The axles of a toy car turn in thin steel brackets and need stops, so that they don't wander sideways. Datum: the bracket's outer face, with the axle in the middle of its play.

- The axle is a plain 2 mm wire in a 2.2 mm hole.
- The stop turns with the axle and stands 0.3 mm from the bracket.
- A wheel's hub ends 3.6 mm from the bracket at the tightest place. It mustn't touch the stop.
- Pupils push it on by hand, from either end, up to a shim, and may shift it later. It has no tool or screw of its own.
- It carries no drive torque, only light sideways pushes.
- Three to a car, 600,000 a year.

A ring 3 mm long fits the gap: 0.3 mm of play, the ring, and 0.3 mm left to the hub. At 5 mm across it bears well outside the 2.2 mm hole.

HDPE is soft and slides well on steel, and the ring comes out of a simple two-plate mould, with 1° of draft outside. Grip comes from five ribs in the bore, each 0.4 mm wide and 0.09 mm tight on the wire, with flutes of 2.3 mm between them. Only the ribs give, so a hand can push the ring on; I estimate 25 N. A heavier knock can shift it, which is the price of a plain wire and an adjustable place.

Both mouths of the bore are chamfered 0.3 mm, so it doesn't matter which way round a pupil starts it.

The part in build123d (millimetres):

```python
"""Collar. z = 0 is its end toward the bracket, 0.3 from the bracket's outer face; +z points to the wheel."""

from build123d import *

DRAFT = 1
PRESS_BORE = 1.91  # over the crush ribs, 0.09 tight on the bare axle
FLUTE_D, CRUSH_RIB_ROOT_R = 2.3, 0.06  # only the narrow ribs touch the axle; they give, so a hand presses the ring on and it doesn't craze
COLLAR_RIBS = (5, 0.4)
LEAD_IN = 0.3  # at the mouths of pressed bores
COLLAR_D, COLLAR_L = 5, 3


def bore_edges(part, bore):
    """The round edges of a central bore, from the lowest up."""
    return part.edges().filter_by(GeomType.CIRCLE).filter_by(lambda e: abs(e.radius - bore / 2) < 1e-4).sort_by(Axis.Z)


def bore_flutes(ribs, low, high, flute_d=FLUTE_D):
    """Flutes along a pressed bore, which leave its crush ribs standing."""
    count, width = ribs
    with BuildPart(mode=Mode.PRIVATE) as flutes:
        with BuildSketch(Plane.XY.offset(low)) as sectors:
            Circle(flute_d / 2)
            with PolarLocations(0, count):
                Rectangle(flute_d, width, align=(Align.MIN, Align.CENTER), mode=Mode.SUBTRACT)
            fillet(sectors.vertices().filter_by(lambda v: Vector(v.X, v.Y).length > flute_d / 4), CRUSH_RIB_ROOT_R)
        extrude(amount=high - low)
    return flutes.part


flutes = bore_flutes(COLLAR_RIBS, 0, COLLAR_L)
with BuildPart() as collar:
    with BuildSketch():
        Circle(COLLAR_D / 2)
    extrude(amount=COLLAR_L, taper=DRAFT)
    Hole(PRESS_BORE / 2)
    chamfer(bore_edges(collar, PRESS_BORE), LEAD_IN)
    add(flutes, mode=Mode.SUBTRACT)

result = collar.part
```
